This piece delivers the paint of a spray gun through a 1.8 mm opening and carries the air cap. Distances run rearward from its tip.
- Needle: 4 mm, with a 60° band from 1.8 to 2.6 mm across that shuts at 2.6 mm.
- Air cap: 4 mm hole round the tip, needing about 7 mm² of air gap; a ball-shaped boss of 14.5 mm radius, centred at 2.5 mm, must seat and centre near 20.5 mm across.
- Inner air comes from behind, inside a sleeve of 18 mm free bore that grips from 16 to 19 mm; it must pass forward inside the cap's seat.
- Outer air passes around, inside a 29 mm bore.
- Head, also stainless: M12x1 from 27.5 to 33.7 mm, then a 90° seat starting 11 mm across at 35.7; 6.5 mm paint bore.
- Paint and air to 7 bar; ketones, esters.
- Removed with a spanner.
- 2,000 yearly.

Paint and thinners call for stainless. 303 cuts well enough for a fine orifice and seat, and the piece is turned from bar, with the hexagon milled and the air holes drilled.

The tip is 2.7 mm outside, which leaves 6.8 mm² in the cap's hole. Behind the orifice a 60° cone matches the needle and opens to the 6.5 mm bore.

The flange is 24.5 mm across with a 90° cup in its front. A ball in a cone touches on one circle, so the cap centres, seals and can still be turned. Six 2 mm holes inside that circle bring the inner air forward with 18.8 mm² in all.

At the rear, a narrow 90° band from 10 to 8.8 mm across seals the paint. At 12 N m the thread pulls with about 5 kN, which beds the band with about 240 MPa after friction. The 10 mm hexagon takes that torque. The head is stainless too, so thread and band go in with silicone-free grease. The 5 kN counts on a friction of about 0.17; dry, the thread pulls less and can gall until no spanner frees it.

The model, in build123d:

```python
"""Nozzle, from its tip rearward along Z. Names ending in _X are places in the gun, whose zero lies 51.5 behind the tip."""

from math import radians, sqrt, tan
from build123d import *

def cone(big, small, included):
    """The length of a cone between two diameters."""
    return (big - small) / 2 / tan(radians(included / 2))


FINE = 1  # the thread's pitch
NOZZLE_THREAD = 12
RELIEF_UNDER = 1.5
EDGE = 0.3
LEAD_IN = 0.5
SKIRT_LEAD = 0.4
PAINT_BORE = 6.5
NOZZLE_CONE, NOZZLE_CONE_X = 90, -15.8  # the nozzle's seat, fine bored and true to its thread
NOZZLE_CORE = NOZZLE_THREAD - FINE
CAP_X = -60.5
CAP_BALL_R = 14.5
CAP_BALL_AT = 11.5
NOZZLE_X, ORIFICE, TIP_D = -51.5, 1.8, 2.7
TIP_LENGTH, NOSE_D, NOSE_END, NOZZLE_HEX, NOZZLE_HEX_D, NOZZLE_HEX_END = 2.1, 8.5, 5.2, 10, 11.4, 11
NOZZLE_FLANGE_D, NOZZLE_RIM, NOZZLE_FLOOR, NOZZLE_BACK = 24.5, 11.5, 14, 16
NOZZLE_HOLES, NOZZLE_HOLE_D, NOZZLE_HOLE_CIRCLE = 6, 2, 15.2
NOZZLE_THREAD_FROM, NOZZLE_THREAD_TO = 26.5, 34.3  # the thread ends in the head's relief
NOZZLE_TAIL_D, NOZZLE_END_D = 10, 8.8  # 12 N m beds the narrow cone between them on the head's seat with 240 MPa
NOZZLE_BOSS_D, NOZZLE_BOSS_END = 18.6, 19  # carries the inner air's sleeve
SEAT_AT, SEAT_CONE = 2.6, 60  # the needle closes on this cone, which is too blunt to wedge it
NOZZLE_BORE_AT = SEAT_AT + cone(PAINT_BORE, ORIFICE, SEAT_CONE)
NOZZLE_LENGTH = NOZZLE_CONE_X - NOZZLE_X + cone(NOZZLE_CORE, NOZZLE_END_D, NOZZLE_CONE)
CUP_APEX = CAP_X + CAP_BALL_AT + CAP_BALL_R * sqrt(2) - NOZZLE_X  # the 90 degree cone that takes the cap's boss
NOZZLE_OUTSIDE = [
    (TIP_D, 0), (TIP_D, TIP_LENGTH), (NOSE_D, NOSE_END), (NOZZLE_HEX_D, NOSE_END, "C", LEAD_IN), (NOZZLE_HEX_D, NOZZLE_RIM),
    (NOZZLE_FLANGE_D, NOZZLE_RIM), (NOZZLE_FLANGE_D, NOZZLE_BACK, "C", EDGE), (NOZZLE_BOSS_D, NOZZLE_BACK),
    (NOZZLE_BOSS_D, NOZZLE_BOSS_END, "C", SKIRT_LEAD), (NOZZLE_THREAD, NOZZLE_BOSS_END),
    (NOZZLE_THREAD, NOZZLE_THREAD_TO), (NOZZLE_TAIL_D, NOZZLE_THREAD_TO + cone(NOZZLE_THREAD, NOZZLE_TAIL_D, 120)),
    (NOZZLE_TAIL_D, NOZZLE_LENGTH - cone(NOZZLE_TAIL_D, NOZZLE_END_D, NOZZLE_CONE)), (NOZZLE_END_D, NOZZLE_LENGTH)]
NOZZLE_WAIST = (NOZZLE_THREAD - RELIEF_UNDER, NOZZLE_BOSS_END, NOZZLE_THREAD_FROM - NOZZLE_BOSS_END)
NOZZLE_INSIDE = [(ORIFICE, 0), (ORIFICE, SEAT_AT), (PAINT_BORE, NOZZLE_BORE_AT), (PAINT_BORE, NOZZLE_LENGTH)]


def section(outline, plane=Plane.XZ, from_d=0):
    """The half section between an outline and its axis, or another diameter."""
    with BuildSketch(plane) as half:
        Polygon((from_d / 2, outline[0][1]), *[(d / 2, at) for d, at, *_ in outline], (from_d / 2, outline[-1][1]), align=None)
        for d, at, *corner in outline:
            if corner:
                kind, size = corner
                (fillet if kind == "R" else chamfer)(half.vertices().sort_by_distance((d / 2, at))[0], size)
    return half.sketch


def groove_section(groove, from_d=0, plane=Plane.XZ):
    """The half section of a groove that is cut from another diameter."""
    d, start, width = groove
    with BuildSketch(plane) as half:
        with Locations(((d + from_d) / 4, start + width / 2)):
            Rectangle(abs(d - from_d) / 2, width)
    return half.sketch


with BuildPart() as nozzle:
    revolve(section(NOZZLE_OUTSIDE))
    revolve(groove_section(NOZZLE_WAIST, NOZZLE_THREAD), mode=Mode.SUBTRACT)
    revolve(section(NOZZLE_INSIDE), mode=Mode.SUBTRACT)
    with BuildSketch(Plane.XZ):
        Polygon((NOZZLE_HEX_D / 2, NOZZLE_RIM), (CUP_APEX - NOZZLE_RIM, NOZZLE_RIM),
                (CUP_APEX - NOZZLE_FLOOR, NOZZLE_FLOOR), (NOZZLE_HEX_D / 2, NOZZLE_FLOOR), align=None)
    revolve(mode=Mode.SUBTRACT)
    with BuildSketch():
        Circle(NOZZLE_HEX_D)
        RegularPolygon(NOZZLE_HEX / 2, 6, major_radius=False, mode=Mode.SUBTRACT)
    extrude(amount=NOZZLE_HEX_END, mode=Mode.SUBTRACT)
    with Locations((0, 0, NOZZLE_BOSS_END)), PolarLocations(NOZZLE_HOLE_CIRCLE / 2, NOZZLE_HOLES):
        Hole(NOZZLE_HOLE_D / 2, NOZZLE_BOSS_END - NOZZLE_RIM)

result = nozzle.part
```
